This plate joins a lathe-type chuck to the turning output of a positioner's table, and collects the plasma torch's return current.

- Behind: an output flange 198 mm across, with nine M12 threads on a 150 circle. A tube flange in its middle, 100 across, stands 6 mm proud.
- In front: a chuck to DIN 6350, size 500, with a recess 420 across and 5 deep, and six 17.5 mm holes on a 458 circle for screws from the front. Its bore is 200.
- A fixed brush presses on the plate's rear face at radius 203. It is 24 mm wide and carries 105 A.
- Peak torque is 2,400 N m. Chuck and work overhang with about 390 N m.
- Hands meet the rim when the chuck is changed.
- Make 200 a year.

Two centring fits and a current track have to share one disc, so a 25 mm S235 blank, 500 across, is laser-cut and then milled on both sides.

The back has a 4 mm recess for the output flange and a 102 mm hole that clears the tube. In front a spigot 419.85 across stands 4 high. It leaves 1 mm free in the chuck's recess, so the chuck seats on the outer ring, where the plate is 20.5 thick and takes six M16 threads.

Nine M12 hold the torque by friction. Each head bears on about 90 mm², where S235 takes some 490 MPa, or 44 kN. The screws are therefore tightened to 40 kN each, not to the 70 that class 12.9 allows: 9 × 40 × 0.14 = 50 kN, against 2,400 / 0.075 = 32 kN. Their heads lie within the chuck's bore.

Six 60 mm windows take the milling clamps and end at radius 180. The threads begin at about 221. The brush, from 191 to 215, therefore runs on unbroken metal, which is left bare. Both rims are chamfered 0.3 mm.

The part in FreeCAD (millimetres):

```python
"""Faceplate."""

import math
import FreeCAD as App
import Part
from FreeCAD import Vector

PLAY = 0.04  # the output flange is this much under its 198
LEAD = 0.6  # lead-in chamfer
EDGE_BREAK = 0.3  # on cut edges that a hand meets
CLEAR = {12: 13.5}

OUTPUT_D = 198
OUTPUT_SCREWS = (150, 9, 12)  # circle, count, size


def polar(radius, angle):
    return radius * math.cos(math.radians(angle)), radius * math.sin(math.radians(angle))


def ring(circle, count, start=None):
    first = 180 / count if start is None else start
    return [polar(circle / 2, first + 360 * k / count) for k in range(count)]


def pilot_bore(d):
    """A wide bore is finished with an end mill, and gets more play."""
    return d + 1.5 * PLAY * (d >= 100)


TUBE_FLANGE_D = 100
BRUSH_X = 203
BRUSH_TRACK = 0.5
FACEPLATE_D, FACEPLATE_T, FACEPLATE_RECESS = 500, 21, 4
FACEPLATE_WINDOWS, FACEPLATE_WINDOW_D = (300, 6), 60
CHUCK_RECESS = 420
SPIGOT_H = 4
CHUCK_BOLTS = (458, 6, 16)  # circle, count, size


def faceplate_blank():
    """The turned part, with its recess, brush track and spigot."""
    top = FACEPLATE_T + SPIGOT_H
    bore = (TUBE_FLANGE_D + 2) / 2
    pilot = pilot_bore(OUTPUT_D) / 2
    track = (2 * BRUSH_X - 32) / 2
    rim = FACEPLATE_D / 2
    spigot = (CHUCK_RECESS - 0.15) / 2
    half = [
        (bore, FACEPLATE_RECESS),
        (pilot, FACEPLATE_RECESS),
        (pilot, LEAD),
        (pilot + LEAD, 0),
        (track, 0),
        (track, BRUSH_TRACK),
        (rim - EDGE_BREAK, BRUSH_TRACK),
        (rim, BRUSH_TRACK + EDGE_BREAK),
        (rim, FACEPLATE_T - EDGE_BREAK),
        (rim - EDGE_BREAK, FACEPLATE_T),
        (spigot, FACEPLATE_T),
        (spigot, top - LEAD),
        (spigot - LEAD, top),
        (bore, top),
    ]
    points = [Vector(r, 0, z) for r, z in half]
    profile = Part.Face(Part.makePolygon(points + points[:1]))
    return profile.revolve(Vector(0, 0, 0), Vector(0, 0, 1), 360)


def drills(d, spots):
    """Cylinders that go right through the faceplate."""
    return [Part.makeCylinder(d / 2, FACEPLATE_T + SPIGOT_H + 2, Vector(x, y, -1)) for x, y in spots]


holes = drills(FACEPLATE_WINDOW_D, ring(*FACEPLATE_WINDOWS))
holes += drills(CLEAR[OUTPUT_SCREWS[2]], ring(*OUTPUT_SCREWS[:2], start=0))
holes += drills(CHUCK_BOLTS[2], ring(*CHUCK_BOLTS[:2]))

faceplate = faceplate_blank().cut(holes)

result = faceplate
Part.show(result)
```
